Status window in the handle of a server drive tray, read from the aisle. It shows a ring of four lamps, lit in turn, round a centre lamp; light from one must not reach the next. Depths in mm behind the handle's face, positions from the window's centre.

- Seat in the handle: 10.2 across, 1.1 deep.
- Black floor from 1.1 to 2.8, with a centre hole of 3.0 and four arc-shaped slots, radius 3.1 to 4.5, parted by bars 1.0 wide on the two axes.
- Light arrives from clear rods that end 3.6 deep: one of 2.8 at the centre, four of 2.1 at ±2.7, ±2.7. The handle swings away from them, so nothing may touch.
- It must stay in when fingers push or pick at it, and should hide the lamps when they are off.
- Make 500,000 a year.

Smoked polycarbonate hides unlit lamps and still passes their light. One polished moulding does both jobs: a disc for the eye and five pipes for the light.

The disc is 10 across and 1.05 thick, so it lies 0.05 under the handle's face, out of reach of fingernails. From its back four arcs and a centre pipe, 2.8 across, pass through the floor's openings with 0.1 of play. The black floor parts them; only the thin disc joins them in front. All end 0.4 behind the floor, which leaves 0.4 of air to the rods when the handle swings.

Nothing else holds the disc, so the centre pipe is heat-staked to a head 3.8 across and 0.4 thick. The head bears on the black ring between the centre hole and the slots, and ends level with the arcs. Shallow recesses, 0.15 deep, mark the ring on the face. The mould parts and is gated on the disc's hidden rim.

CAD program (FreeCAD, mm):

```python
"""Window. Its origin is on the window's axis at the back of the black floor, 2.8 behind the handle's face; z points forward, to the aisle."""

import FreeCAD as App
import Part
from FreeCAD import Vector

LEVER_T = 2.8
LENS_D = 10
RING_R = (3.2, 4.4)
RING_GAP = 1.2
MASK_T, CENTRE_R, LENS_HEAD = 1.7, 1.4, (1.9, 0.4)


def ring_arcs(z, height):
    """The four arcs of the activity ring."""
    base = Vector(0, 0, z)
    ring = Part.makeCylinder(RING_R[1], height, base)
    return ring.cut(
        [
            Part.makeCylinder(RING_R[0], height, base),
            Part.makeBox(LENS_D, RING_GAP, height, Vector(-LENS_D / 2, -RING_GAP / 2, z)),
            Part.makeBox(RING_GAP, LENS_D, height, Vector(-RING_GAP / 2, -LENS_D / 2, z)),
        ]
    )


staked = True

radius, head = LENS_HEAD
top = LEVER_T - 0.05
window = Part.makeCylinder(LENS_D / 2, top - MASK_T, Vector(0, 0, MASK_T))
rim = [e for e in window.Edges if e.BoundBox.ZMin > top - 0.01]
window = window.makeChamfer(0.25, rim)
window = window.cut(ring_arcs(top - 0.15, 0.15))

# Each arc and the centre reach back through the lever as light pipes; the centre's is heat-staked
centre_l = MASK_T + head * (1 if staked else (radius / CENTRE_R) ** 2)
pipes = [
    ring_arcs(-head, MASK_T + head),
    Part.makeCylinder(CENTRE_R, centre_l, Vector(0, 0, MASK_T - centre_l)),
]
if staked:
    pipes.append(Part.makeCylinder(radius, head, Vector(0, 0, -head)))

result = window.multiFuse(pipes).removeSplitter()
Part.show(result)
```
